Ashore, the boat rests on its keel and must not rest on its thrusters. We need a foot beside each one, which also shields it from the side.

Datum is the hull's flat underside, 140 mm above the ground, and the thruster's axis, 72 mm below it. The thruster is 103 mm across. Its 116 x 80 mm mounting flange is held up by four M5 bolts on a 96 x 60 mm pattern centred over the axis; the foot shares these bolts and sits between flange and hull. A 12 mm plug passes up through the joint on the centreline, 22 mm ahead of the pattern's centre. Stay within 110 mm outboard of the axis.

Worst case, half the loaded boat, 190 N, lands on one foot while 110 N drags it sideways. Fresh or brackish water, concrete slips. 120 a year, for both sides of the boat.

A folded angle does the job: a flange clamped under the hull and a leg down to the ground. The leg's inner face is 54 mm from the axis, 2.5 mm clear of the thruster. It tapers from 116 mm to a 60 mm sole with rounded corners.

At the outer bolt row the side load gives 110 x 138 = 15.2 N m and the upright load 190 x 26 = 4.9 N m, or about 70 MPa. Beside the plug's window, if the inner bolts took it all, 15 N m over 43 x 4 mm would give 130 MPa. Aluminium 5052-H32 yields near 190 MPa and folds without cracking at the 4 mm inside radius used here.

A 76 x 40 mm window in the flange lets the plug through. The piece is the same fore and aft, so turning it round makes it fit the other side.

It is laser-cut, folded once and powder-coated. The coating will wear off the sole on concrete.

The part in build123d (millimetres):

```python
"""Skeg. Drawn upside down, on its flange."""

from build123d import *

WING = 140
MOUNT = (116, 80, 10)
MOUNT_BOLTS = [(x, y) for x in (-48, 48) for y in (-30, 30)]
SKEG_THICK, SKEG_Y, SKEG_SOLE, SKEG_WINDOW = 4, 58, 60, (76, 40, 10)  # it stands on the ground outboard of the thruster, 16.5 below it
CLEAR = {2: 2.4, 3: 3.4, 4: 4.5, 5: 5.5, 6: 6.6}


def fold(y, thick, x0, x1, way=1):
    """A quarter bend of inner radius thick, from x0 to x1. It leaves a sheet on z = 0 toward way * y, and ends upright with its outside at y."""
    with BuildSketch(Plane.YZ.offset(x0)) as sketch:
        with Locations((y - way * 2 * thick, 2 * thick)):
            Circle(2 * thick)
            Circle(thick, mode=Mode.SUBTRACT)
        with Locations((y - way * thick, thick)):
            Rectangle(2 * thick, 2 * thick, mode=Mode.INTERSECT)
    extrude(sketch.sketch, x1 - x0)


def skeg_leg(root, sole):
    """The leg's outline, from its root at the bend to its sole."""
    with BuildSketch() as leg:
        Polygon((-MOUNT[0] / 2, root), (MOUNT[0] / 2, root), (SKEG_SOLE / 2, sole), (-SKEG_SOLE / 2, sole), align=None)
        fillet(leg.vertices().group_by(Axis.Y)[-1], 12)
    return leg.sketch


def skeg_flange():
    with BuildSketch() as flange:
        with Locations((0, -MOUNT[1] / 2)):
            Rectangle(MOUNT[0], MOUNT[1] / 2 + SKEG_Y - 2 * SKEG_THICK, align=(Align.CENTER, Align.MIN))
        fillet(flange.vertices().group_by(Axis.Y)[0], MOUNT[2])
        RectangleRounded(*SKEG_WINDOW, mode=Mode.SUBTRACT)
        with Locations(*MOUNT_BOLTS):
            Circle(CLEAR[5] / 2, mode=Mode.SUBTRACT)
    return flange.sketch


flange, leg = skeg_flange(), Plane.XZ.offset(-SKEG_Y) * skeg_leg(2 * SKEG_THICK, WING)
with BuildPart() as skeg:
    extrude(flange, SKEG_THICK)
    fold(SKEG_Y, SKEG_THICK, -MOUNT[0] / 2, MOUNT[0] / 2)
    extrude(leg, SKEG_THICK, dir=(0, -1, 0))

result = skeg.part
```
